With its upper door down, our delivery robot shows the front edge of a sheet-metal roof above the compartment. Hide it.

Origin on the floor under the robot's middle, y rearward, z up. The roof's underside is at z 911. Its front edge is at y -219 out to x ±150, then slants back to x ±172 at y -200. M4 nuts at x ±110, y -198 take screws from below. Stud heads, 12 mm across, hang under the roof at x ±155, y -198, down to z 908, and slide in from 10 mm behind.

The compartment's front face is at y -178, and goods pass below z 902. The door's inside ribs pass at y -232 in the middle; its corners curve back round x ±140, y -175 with an inner radius of 67. The top cover's lower edge is at z 940, its inside at y -242. Guests see the part from in front and below. 1,000 a year.

This is a visible trim that has to wrap a sheet's edge, so I make it a shallow tray, open at the top, moulded in ABS along z. Walls and floor are 2.5 mm.

Its underside is at z 903, just above the goods. The front wall stands at y -227, 5 mm behind the door's ribs and clear of the roof's edge. The ends slant back to follow the door's curved corners. The wall rises to z 945, 5 mm above the cover's lower edge, so no gap shows from in front.

The floor's upper face is at z 905.5 and passes under the stud heads. At the two screws, 17 mm bosses rise to the roof. Wells of 12 mm, 5.5 deep, let the heads disappear from below and leave 2.5 mm of plastic to clamp.

The part in CadQuery (millimetres):

```python
"""Header."""

import cadquery as cq

WIDTH = 420
DEPTH = 490
FRONT_Y = -DEPTH / 2
THIN_WALL = 2.5
DRAFT = 0.6
SEAM_GAP = 0.5
SIDES = (1, -1)
CLEAR = {3: 3.4, 4: 4.5, 5: 5.5, 6: 6.6, 8: 9}
JAMB_Y = -178
HEADER_Z0, HEADER_Z1, HEADER_Y, HEADER_X0, HEADER_X1 = 903, 945, -227, 158, 198
HEADER_SCREW_AT = [(s * 110, -198) for s in SIDES]
ROOF_Z = 911


def level(z):
    """Workplane in x and y; it looks up."""
    return cq.Workplane("XY", origin=(0, 0, z))


def header_plan(inset):
    half = [
        (HEADER_X0 - 0.4 * inset, HEADER_Y + inset),
        (HEADER_X1 - 1.3 * inset + 8.5, JAMB_Y + 8),
        (HEADER_X1, JAMB_Y + 20),
    ]
    points = half + [(-x, y) for x, y in reversed(half)]
    return cq.Sketch().polygon(points + points[:1]).vertices("<Y").fillet(12 - inset)


def header_room():
    bosses = (
        level(HEADER_Z0)
        .pushPoints(HEADER_SCREW_AT)
        .circle(17 / 2)
        .extrude(ROOF_Z - HEADER_Z0, taper=3)
    )
    return (
        level(HEADER_Z1 + 20)
        .placeSketch(header_plan(THIN_WALL))
        .extrude(HEADER_Z0 + THIN_WALL - HEADER_Z1 - 20, taper=DRAFT)
        .cut(bosses)
    )


back_y = JAMB_Y - SEAM_GAP
envelope = (
    level(HEADER_Z1)
    .center(0, (FRONT_Y + back_y) / 2)
    .rect(WIDTH, back_y - FRONT_Y)
    .extrude(HEADER_Z0 - HEADER_Z1, taper=DRAFT)
)
screw_recesses = (
    level(HEADER_Z0)
    .pushPoints(HEADER_SCREW_AT)
    .circle(12 / 2)
    .extrude(ROOF_Z - HEADER_Z0 - THIN_WALL, taper=3)
)
screw_holes = (
    level(HEADER_Z0)
    .pushPoints(HEADER_SCREW_AT)
    .circle(CLEAR[4] / 2)
    .extrude(10)
)

header = (
    level(HEADER_Z1 + 20)
    .placeSketch(header_plan(0))
    .extrude(HEADER_Z0 - HEADER_Z1 - 20, taper=DRAFT)
    .intersect(envelope)
    .cut(header_room())
    .cut(screw_recesses)
    .cut(screw_holes)
)

result = header
```
